Data cables plug into the left side of a laboratory machine. This plate holds their six sockets behind an opening in the ABS side cover.

Datum: y back from the cabinet's front, z up from the bench.

- The opening runs from y 140 to 325 and z 78 to 158. The plate lies against the cover's inner face and must close it.
- The cover has M3 threads at y = 129.5 and 335.5, z = 118, reached from inside.
- A frame rail lies against the same inner face from z = 160 upward. A post ends at y = 90, and the floor is at z = 51.
- The sockets snap in from outside. Each needs a cut-out 24 mm wide (y) and 12 mm high, and its barbs grip behind a 2 mm panel. Centres: y = 210 and 285; z = 97, 118 and 139.
- Plugs are pushed in and pulled out by hand.
- 15 to 30 °C, wiped with 70% ethanol; 150 a year.

The sockets' barbs settle the thickness: 2 mm. Aluminium sheet of that gauge is stiff enough for plugging by hand, and anodising protects it from wiping. Everything lies in one plane, so a laser cuts the outline, the six cut-outs and both screw holes, with no bending.

The plate measures 225 x 82 mm. Lengthwise it overlaps the opening by 20 mm at each end, where the screws go. There is no such room at the top, because the frame rail starts only 2 mm above the opening. The plate therefore overlaps by 1 mm there, which still closes the gap and stays 1 mm clear of the rail. The lower edge has the same overlap.

Between cut-outs in a column, 9 mm of sheet remains.

The screw holes are 3.6 mm for M3. The ABS cover grows more than the plate, by about 0.2 mm over the 206 mm between the screws in 15 K, and the play takes that up.

CAD program (CadQuery, mm):

```python
"""Port plate, drawn flat. Origin: middle of the opening, on the face that meets the cover; x runs down, y back, z into the cabinet."""

import cadquery as cq

PORT_Y = (140, 325)
PORT_Z = (78, 158)
SOCKET_W = 24
SOCKET_H = 12
SHEET_T = 2
MID_Y = sum(PORT_Y) / 2
MID_Z = sum(PORT_Z) / 2
SOCKETS = [(MID_Z - z, y - MID_Y) for y in (210, 285) for z in (97, 118, 139)]
PORT_SCREWS = [(0, -103), (0, 103)]

plate = (
    cq.Workplane("XY")
    .box(
        PORT_Z[1] - PORT_Z[0] + 2,
        PORT_Y[1] - PORT_Y[0] + 40,
        SHEET_T,
        centered=(True, True, False),
    )
    .edges("|Z")
    .fillet(3)
    .faces(">Z")
    .workplane(origin=(0, 0, 0))
    .pushPoints(SOCKETS)
    .rect(SOCKET_H, SOCKET_W)
    .cutThruAll()
    .pushPoints(PORT_SCREWS)
    .hole(3.6)
)

result = plate
```
